Turned by a hand lever, this part pushes a clamp's jaw shut by 5 mm and must hold it by friction alone, in lithium grease at 0.08 to 0.15. It turns on a 13.96 mm pivot, above the pivot's head, 2 mm over the plate below, and under a link at 15 mm; the jaw's flat end lies 21 mm from the axis when open and 26 mm when shut, the clamp's body begins at 28.5 mm, and a fixed 5 mm pin, 14 mm from the axis toward the jaw, stands 4.5 mm high. The lever, with a 10 mm shoulder and an M8x1 end 10 mm long, may swing 65 degrees one way and 103 the other from pointing straight away from the jaw; hands pull 60 N, at worst 150 N, at 110 mm, and 300 are needed a year.

Holding by friction in grease decides the rim. A plain eccentric with 5 mm of lift over 168 degrees needs 2.55 mm of throw and locks only above a friction of 2.55 / 30.5 = 0.084, so it could slip at 0.08. Three tangent arcs, centred 1.8 mm from the pivot, rise evenly and lock from 1.8 / (21.8 + 7) = 0.063.

At a friction of 0.15, 60 N gives 60 × 110 / (0.15 × 25.2 + 0.15 × 7 + 1.8) = 995 N.

A hard pull at 0.08 gives about 4,000 N, and the rim then sees 0.418 × √(4,000 × 206,000 / (12.2 × 21.8)) = 736 MPa of contact pressure. So the cam is milled from 16MnCr5 and case-hardened, with the lever's thread kept soft, and the bore is ground afterwards. It is nickel plated.

A curved groove underneath, 3 mm deep, meets the fixed pin at both ends of the swing. The lever's shoulder seats on a flat. At 12.8 mm thick, the cam clears the link by 0.2 mm.

The model, in FreeCAD:

```python
"""Cam. About its pivot, with the lever's flat toward -y; z = 0 is its underside, 2 mm over the plate. At any opening it locks from a friction of 0.063; rim, pivot and slide run in plain lithium grease, at 0.08 to 0.15."""

import math
import FreeCAD as App
import Part
from FreeCAD import Vector

FINE = 1  # M8x1
EDGE = 0.3
QUENCH_R = 0.5  # roots of the hardened pieces, against cracks
CAM_R = 23.5
CAM_T = 12.8
CAM_FLAT, CAM_FLAT_W, LEVER_X = 19, 22, 2.5  # the lever's flat and axis, from the pivot
CAM_THROW, CAM_ARCS = 1.8, 3  # the rim rises evenly, in tangent arcs whose centres lie so far from the pivot
CAM_POSE = 3
CAM_RANGE = (-68, 100)  # the lever's swing, open to shut, from CAM_POSE degrees past pointing straight away from the jaw
CAM_PIN = (5, 16)
CAM_PIN_R = 14
CAM_GROOVE_W, CAM_GROOVE_DEEP = 5.6, 3  # its groove under the cam
PIVOT_D = 14
STUD = 8
STUD_TAP_L = 11.5


def polar(radius, angle):
    a = math.radians(angle)
    return Vector(radius * math.cos(a), radius * math.sin(a), 0)


CAM_SPAN = (CAM_RANGE[1] - CAM_RANGE[0]) / CAM_ARCS
CAM_RISE = 2 * CAM_THROW * math.sin(math.radians(CAM_SPAN / 2))  # of each arc
CAM_MIDDLES = [90 - CAM_POSE - CAM_RANGE[0] - (k + 0.5) * CAM_SPAN for k in range(CAM_ARCS)]
CAM_RIM = [(polar(CAM_THROW, middle - 90), CAM_R + (k - (CAM_ARCS - 1) / 2) * CAM_RISE) for k, middle in enumerate(CAM_MIDDLES)]  # centre, radius
LEVER_SEAT = Vector(LEVER_X, -CAM_FLAT, CAM_T / 2)
CAM_PIN_PLAY = math.degrees((CAM_GROOVE_W - CAM_PIN[0]) / 2 / CAM_PIN_R)
CAM_GROOVE = (90 - CAM_POSE - CAM_RANGE[1] + CAM_PIN_PLAY, 90 - CAM_POSE - CAM_RANGE[0] - CAM_PIN_PLAY)  # the angles of its ends' centres


def drilled(d, depth, at, way):
    """A blind hole that ends in the drill's point."""
    hole = Part.makeCylinder(d / 2, depth, at, way)
    return hole.fuse(Part.makeCone(d / 2, 0, 0.3 * d, at + way * depth, way))


def tapped(m, depth, pitch, at, way):
    """A blind thread, drilled three pitches deeper."""
    thread = Part.makeCylinder(m / 2, depth, at, way)
    return thread.fuse(drilled(m - pitch, depth + 3 * pitch, at, way))


def arc(a, b, c):
    return Part.Arc(a, b, c).toShape()


def tangent_arc(start, end, centre):
    """From start to end, tangent there to the circle about centre."""
    inward = (centre - start).normalize()
    chord = end - start
    radius = chord.dot(chord) / (2 * chord.dot(inward))
    middle = start + inward * radius
    out = ((start - middle) + (end - middle)).normalize()
    return arc(start, middle + out * radius, end)


def cam_outline():
    """The rising arcs, and two more that lead from their ends to the lever's flat."""
    rim = []
    for (centre, radius), angle in zip(CAM_RIM, CAM_MIDDLES):
        rim.append([centre + polar(radius, angle + turn) for turn in (CAM_SPAN / 2, 0, -CAM_SPAN / 2)])
    left = Vector(LEVER_X - CAM_FLAT_W / 2, -CAM_FLAT, 0)
    right = Vector(LEVER_X + CAM_FLAT_W / 2, -CAM_FLAT, 0)
    edges = [arc(*points) for points in rim]
    edges.append(tangent_arc(rim[-1][2], right, CAM_RIM[-1][0]))
    edges.append(Part.LineSegment(right, left).toShape())
    edges.append(arc_back(left, rim[0][0]))
    return Part.Face(Part.Wire(edges))


def arc_back(end, start):
    return tangent_arc(start, end, CAM_RIM[0][0])


def cam_groove():
    """The stop pin's groove, with its roots rounded."""
    first, last = CAM_GROOVE
    middle = (first + last) / 2
    inner, outer = CAM_PIN_R - CAM_GROOVE_W / 2, CAM_PIN_R + CAM_GROOVE_W / 2
    first_tip = polar(CAM_PIN_R, first) + polar(CAM_GROOVE_W / 2, first - 90)
    last_tip = polar(CAM_PIN_R, last) + polar(CAM_GROOVE_W / 2, last + 90)
    slot = Part.Wire([
        arc(polar(outer, first), polar(outer, middle), polar(outer, last)),
        arc(polar(outer, last), last_tip, polar(inner, last)),
        arc(polar(inner, last), polar(inner, middle), polar(inner, first)),
        arc(polar(inner, first), first_tip, polar(outer, first)),
    ])
    groove = Part.Face(slot).extrude(Vector(0, 0, CAM_GROOVE_DEEP))
    roots = [e for e in groove.Edges if e.CenterOfMass.z > CAM_GROOVE_DEEP - 0.01]
    return groove.makeFillet(QUENCH_R, roots)


cam = cam_outline().extrude(Vector(0, 0, CAM_T))
cam = cam.cut(Part.makeCylinder(PIVOT_D / 2, CAM_T))  # H7
cam = cam.makeChamfer(EDGE, [e for e in cam.Edges if e.BoundBox.ZLength < 0.01])
cam = cam.cut(tapped(STUD, STUD_TAP_L, FINE, LEVER_SEAT, Vector(0, 1, 0)))  # the drill runs out into the idle side of the bore
cam = cam.cut(cam_groove())

result = cam
Part.show(result)
```
